- One of two posts that guide a lifting carriage; this one stands on the right.
- Datum: mast foot plate, and the post's outer face.
- Two rollers, 107.7 mm in diameter, run inside it, 25 to 56 mm in from the outer face. The upper axle travels from 805 to 2,335 mm, the lower from 120 to 1,650.
- Each roller presses with 22 kN, the upper one forward and the lower one back. Together they bend the post with 15.2 kN m. A side pad beside each roller presses outward with up to 11.6 kN.
- Front cover: five M6 screws, 35 mm in, from 255 mm up at 336 pitch.
- Rear cable clips: two M6, 10 mm in, at 910 and 1,110 mm.
- Outer gusset: one M12, 825 mm up, 35 behind the centre line.
- 60 a year; dirty, unheated hall.

Rollers that press both ways need two facing tracks, and the pads need a web beside them. A channel gives all three in one sawn length, with no machining of the tracks.

The S355 section is 149 × 60 mm with 20 mm walls. Inside, 109 mm leaves the rollers 1.3 mm of play. Its modulus is 164 cm³, so 15.2 kN m gives 93 MPa. The roller's middle stands 20.5 mm from the web. Spread at 45° over 41 mm of flange, 22 kN bends the flange root at about 165 MPa.

A length of 2,395 mm keeps the upper roller fully on its track, with 6 mm left above it.

The cover threads are blind and 9 mm deep, so they don't break into the track. The clip threads sit behind the web, where the steel is deepest. The gusset's M12 thread goes through the web. All are tapped after welding, and the tracks are masked from paint.

The part in OpenSCAD (millimetres):

```openscad
// Right upright.

$fn = 96;
eps = 0.01;

THICK = 20;
MAST_W = 500;
MAST_TOP = 2435;
MAST_FOOT = 2 * THICK;
ROLLER_D = 107.7;
ROLLER_PLAY = 1.3;
UPRIGHT_W = 60;
UPRIGHT_WALL = 20;
UPRIGHT_D = round(ROLLER_D + ROLLER_PLAY) + 2 * UPRIGHT_WALL;
MAST_X = MAST_W / 2;
MAST_Y = UPRIGHT_D / 2;
COVER_TAP = 9;
GUSSET_BOLT = [35, 865];
HOLDER_X = MAST_X - UPRIGHT_WALL / 2;
HOLDER_Z = [950, 1150];  // cable clips behind the upright
HOLDER_TAP = 10.5;
COVER_SCREW_X = 215;
COVER_SCREW_Z = [for (k = [0:4]) 295 + 336 * k];

// A blind thread at its major diameter, with the core hole 1.5 pitches deeper.
module tapped(d, pitch, depth) {
    core = d - pitch;
    end = depth + 1.5 * pitch;
    rotate_extrude()
        polygon([
            [0, -eps], [d / 2, -eps], [d / 2, depth],
            [core / 2, depth], [core / 2, end], [0, end + 0.3 * core]
        ]);
}

// Tapped holes of the upright; its back lies on x = 0.
module upright_holes() {
    // covers
    for (z = COVER_SCREW_Z)
        translate([COVER_SCREW_X - MAST_X, -MAST_Y, z - MAST_FOOT])
            rotate([-90, 0, 0])
                tapped(6, 1, COVER_TAP);

    // clips
    for (z = HOLDER_Z)
        translate([HOLDER_X - MAST_X, MAST_Y, z - MAST_FOOT])
            rotate([90, 0, 0])
                tapped(6, 1, HOLDER_TAP);

    // gusset bolt, through the web
    translate([eps, GUSSET_BOLT[0], GUSSET_BOLT[1] - MAST_FOOT])
        rotate([0, -90, 0])
            cylinder(d = 12, h = UPRIGHT_WALL + 2 * eps);
}

module channel() {
    linear_extrude(MAST_TOP - MAST_FOOT)
        difference() {
            translate([-UPRIGHT_W / 2, 0])
                square([UPRIGHT_W, UPRIGHT_D], center = true);
            translate([-(UPRIGHT_W / 2 + UPRIGHT_WALL), 0])
                square([UPRIGHT_W, UPRIGHT_D - 2 * UPRIGHT_WALL], center = true);
        }
}

difference() {
    channel();
    upright_holes();
}
```
